Two folding propeller blades hang on this piece. Take z = 0 at the motor's top face, on the rotor's axis. Four M3 screws at x ±6, y ±13.5 hold it down, over a round shaft head 14 mm wide and 1.5 high that should centre it. Hardened 6 mm pins stand at x ±27. Each blade's eye is 22 mm across and swings on its pin by up to 115 degrees. The eye, its washer and its spring need 13.4 mm of height. A separate cap closes the top, holds the pins' upper ends and is drawn down by two M4 screws at x ±11. At 6,200 rpm each blade pulls outward with 2.5 kN, shared about equally between this piece and the cap. Lift is 111 N, torque 3.4 N m. Build 2,400 a year for outdoor, wet use.

The pins must sit square and at equal radius, or the rotor shakes. The hub is therefore milled from 6061-T6 bar, with both pin seats and all holes cut in one set-up.

It has three levels. A bar 20 mm wide and 6 thick carries the pins, each pressed 5 mm deep. At a seat 90 mm² of metal remain, so half of 2.5 kN gives 14 MPa. A flange 2.5 mm thick spreads to the four M3 screws, whose heads lie beside the bar. A middle block 8 mm wide rises to 19.4 mm, which leaves the blades their 13.4 mm and takes the cap's M4 threads. It ends at x 15, 1 mm short of the eyes.

A recess 14.1 mm wide and 1.6 deep underneath fits over the shaft's head and centres the hub. It opens downward and the pin seats upward, so it takes a second set-up, in which the two pin seats locate the hub: if the recess lies off their middle along the bar, the pins' radii differ by twice as much. The piece is tumbled and anodised.

The part in CadQuery (millimetres):

```python
"""Hub."""

import cadquery as cq

M3_CLEAR = 3.4
LEAD_IN = 0.5  # at the mouths of the seats
SHAFT_HEAD_D = 14
SHAFT_HEAD_H = 1.5
HUB_SCREWS = [(x, y) for x in (-6, 6) for y in (-13.5, 13.5)]
HUB_FLANGE, HUB_BAR, HUB_HALF, HUB_EAR = 2.5, 6, 10, 4
PIVOT_X = 27
PIVOT_D = 6
HUB_PIN_D = PIVOT_D - 0.02
HUB_PIN_H = 5
HUB_REGISTER_D, HUB_REGISTER_H = SHAFT_HEAD_D + 0.1, SHAFT_HEAD_H + 0.1
BLADE_T = 12
BLADE_WASHER_T = 0.8
DISC_FITTED = 0.6
HUB_H = HUB_BAR + BLADE_WASHER_T + BLADE_T + DISC_FITTED
CAP_SCREW_X = 11
HUB_BLOCK_R = 4


def turned(points):
    """A body of revolution about z, from its half section (radius, z)."""
    return cq.Workplane("XZ").polyline(points).close().revolve(360, (0, 0, 0), (0, 1, 0))


def slot(centres, r, height):
    """A round-ended bar along x, standing on z = 0."""
    return cq.Workplane("XY").slot2D(centres + 2 * r, 2 * r).extrude(height)


def hub_levels():
    """Flange, bar and middle block of the hub, in one body."""
    flange = (
        cq.Workplane("XY")
        .rect(2 * (HUB_SCREWS[-1][0] + HUB_EAR), 2 * (HUB_SCREWS[-1][1] + HUB_EAR))
        .extrude(HUB_FLANGE)
        .edges("|Z")
        .fillet(HUB_EAR)
        .union(slot(2 * PIVOT_X, HUB_HALF, HUB_FLANGE))
    )
    # the inner corners between flange and bar
    x, y = HUB_SCREWS[-1][0] + HUB_EAR + 1, HUB_HALF + 1
    flange = flange.edges("|Z").edges(cq.selectors.BoxSelector((-x, -y, 0), (x, y, HUB_FLANGE))).fillet(3.4)
    bar = slot(2 * PIVOT_X, HUB_HALF, HUB_BAR)
    block = slot(2 * CAP_SCREW_X, HUB_BLOCK_R, HUB_H)
    return flange.union(bar).union(block)


def seat_room(d, depth):
    """A flat-bottomed seat with its lead-in, sunk from z = 0 upward."""
    return turned([(0, 0), (d / 2 + LEAD_IN, 0), (d / 2, LEAD_IN), (d / 2, depth), (0, depth)])


register, pin_seat = seat_room(HUB_REGISTER_D, HUB_REGISTER_H), seat_room(HUB_PIN_D, HUB_PIN_H)
pin_seat = pin_seat.rotate((0, 0, 0), (1, 0, 0), 180)

result = (
    hub_levels()
    .cut(register)
    .faces("<Z")
    .workplane(origin=(0, 0, 0))
    .pushPoints(HUB_SCREWS)
    .hole(M3_CLEAR)
    .faces("<Z")
    .workplane(origin=(0, 0, 0))
    .pushPoints([(-CAP_SCREW_X, 0), (CAP_SCREW_X, 0)])
    .hole(4)
)
for x in (-PIVOT_X, PIVOT_X):
    result = result.cut(pin_seat.translate((x, 0, HUB_BAR)))
```
